A light-tight roller door closes sideways across a cabinet's front. Its first slat carries the grip and pulls the other slats along. Measure from the pivot axis between this slat and the next, with the door shut.

- It stands upright in grooves 7 mm wide and 7 mm deep, whose floors are 307.8 mm apart.
- The next slat has a full-length bead, 3.8 mm in diameter, on a 1.1 mm neck. It swings 36 degrees inward and 6 degrees outward.
- The right jamb is 29 mm from the axis. The slat must lap it by more than the 8 mm travel of a safety switch.
- The axis can move 290 mm before the grooves turn a corner. At least 277 mm must then be clear of the jamb, to let out a drawer and its slides.
- A grip in front and a steel angle behind share two M4 screws, 6 mm from the axis, 133.9 and 173.9 mm above the lower groove floor.
- The user pulls with up to 20 N, 13.2 mm in front of the groove's middle.
- 300 a year.

The section is the same over the whole height, socket included, so the slat is extruded in aluminium, sawn to 306.4 mm and anodised. That length leaves 1.4 mm of end play.

It is 40 mm wide from the pivot axis to its leading edge. Shut, it laps the jamb by 40 - 29 = 11 mm, more than the switch's 8 mm. Open, it leaves 290 + 29 - 40 = 279 mm clear, only 2 mm more than the drawer and its slides need, so the slat can't be made much wider. The width also keeps it from cocking: a 20 N pull gives 20 x 13.2 = 264 N mm, only 264 / 38 = 6.9 N against the groove's sides, as the leading edge is rounded by 2 mm.

At 6.4 mm thick it has 0.6 mm of play in the groove.

The socket is 4.3 mm round. Its mouth is narrower than the 3.8 mm bead, so the next slat slides in endways and cannot pull out. The mouth is tilted 15 degrees inward, the middle of the neck's swing.

A hollow saves metal and leaves 1.5 mm walls. It stops short of the grip's screws, which clamp on solid metal.

The model, in build123d:

```python
"""Lead slat."""

import math
from build123d import *

FOOT_H = 12
T, COVER_T = 1.21, 1.52  # sheet of chassis and of covers; every bend has one thickness inside
FLOOR = FOOT_H + T
CLEAR = {3: 3.4, 4: 4.5, 5: 5.5}
DOOR_X, DOOR_Y, TURN_R, LEG = 12, 217, 40, 370  # the groove's middle: front run, side run, corner, each leg
TRACK_H = 12
GROOVE_D = 7
SHELF = 331
LEAD = 40
END_PLAY = 1.4
SLAT_T = 6.4
SOCKET = 4.3
SWING = (-6, 36)
LEAD_HOLLOW = (-24.5, 27)  # middle and length; the grip's screws pass through solid metal
SLAT_Z = FLOOR + TRACK_H - GROOVE_D
SLAT_L = SHELF - TRACK_H + GROOVE_D - SLAT_Z - END_PLAY
SHUT = DOOR_Y - LEG
GRIP_BACK = 34
GRIP_PITCH = 40
GRIP_Z = (FLOOR + SHELF) / 2


def seat(origin, normal, x_dir=None):
    """A place on a face, its z axis along the normal."""
    return Plane(origin=origin, x_dir=x_dir, z_dir=normal).location


def seats(normal, points):
    return [seat(p, normal) for p in points]


def raised(places, height):
    return [p * Pos(0, 0, height) for p in places]


def on_track(way):
    """The groove's middle, so far from its shut end."""
    straight = LEG - TURN_R
    turn = min(max(way - straight, 0) / TURN_R, math.pi / 2)
    beyond = max(way - straight - TURN_R * math.pi / 2, 0)
    return Vector(DOOR_X + TURN_R * (1 - math.cos(turn)) + beyond, SHUT + min(way, straight) + TURN_R * math.sin(turn), SLAT_Z)


REARWARD = (1, 0, 0)
GRIP = Pos(DOOR_X - SLAT_T / 2, SHUT + GRIP_BACK, GRIP_Z)
GRIP_HOLES = seats(REARWARD, [(0, 0, s * GRIP_PITCH / 2) for s in (-1, 1)])
GRIP_SCREWS = [GRIP * hole for hole in raised(GRIP_HOLES, SLAT_T + COVER_T)]
LEAD_HOLES = [Pos(-on_track(LEAD)) * screw for screw in raised(GRIP_SCREWS, -COVER_T)]
CUT = Mode.SUBTRACT


def pierce(places, d, reach=4):
    with Locations(*places):
        Cylinder(d / 2, 2 * reach, mode=CUT)


def socket_room():
    """Takes the next slat's bead and lets its neck swing."""
    with BuildSketch() as room:
        Circle(SOCKET / 2)
        with Locations(Rot(0, 0, -sum(SWING) / 2)):
            Polygon((-0.6, 0), (0.6, 0), (2.4, 4.5), (-2.4, 4.5), align=None)
    return room.sketch


with BuildPart() as slat:
    with BuildSketch() as section:
        Rectangle(SLAT_T, LEAD, align=(Align.CENTER, Align.MAX))
        fillet(section.vertices().group_by(Axis.Y)[0], 2)
        Circle(SLAT_T / 2)
        add(socket_room(), mode=CUT)
        with Locations((0, LEAD_HOLLOW[0])):
            SlotOverall(LEAD_HOLLOW[1], SLAT_T - 3, rotation=90, mode=CUT)
    extrude(amount=SLAT_L)
    pierce(LEAD_HOLES, CLEAR[4], reach=SLAT_T + 1)

result = slat.part
```
